A hand lever's hub sits on a shaft that comes out of the side of a machine head. The bare length of shaft between them needs a cover that also keeps the hub at its distance.

With x = 0 on the head's machined face:
- the shaft is 15.95 mm in diameter and turns through 80°;
- the hub, 30 mm in diameter with an end face 27 mm across, begins at x = 26;
- the head's face lies in a round recess, 34 mm in diameter and about 1.5 mm deep;
- the shaft needs about 0.4 mm of end play here;
- the hand may push the hub toward the head with 100 N.

It is in plain sight, is touched often and meets dry brass chips. Yearly need: 1,500.

This is a spacer that people see, so I turn it from free-cutting steel bar and blacken it.

The length follows from the gap: 26 mm less 0.4 mm of end play gives 25.6 mm. The 16 mm bore turns freely on the 15.95 mm shaft, so the sleeve needs no fixing; head and hub keep it in place.

I make the outside 32 mm. That covers the edge of the 30 mm hub and leaves 1 mm all round in the 34 mm recess. The thick wall also gives broad end faces: 100 N over the hub's 27 mm face, about 370 mm², is 0.3 MPa, so they will hardly wear.

Both outer edges have 0.5 mm chamfers, for the hand and for entry into the recess.

CAD program (CadQuery, mm):

```python
"""Feed sleeve, drawn along Z from its end at the head.

FACE_X and HUB_X are measured from the middle of the head, so the brief's x = 0 is at 62 here.
"""

import cadquery as cq

FACE_X = 62
SHAFT_D = 16
SLEEVE_D = 32
HUB_X = 88

result = (
    cq.Workplane("XY")
    .circle(SLEEVE_D / 2)
    .extrude(HUB_X - FACE_X - 0.4)
    .edges("%CIRCLE")
    .chamfer(0.5)
    .faces(">Z")
    .workplane()
    .hole(SHAFT_D)
)
```
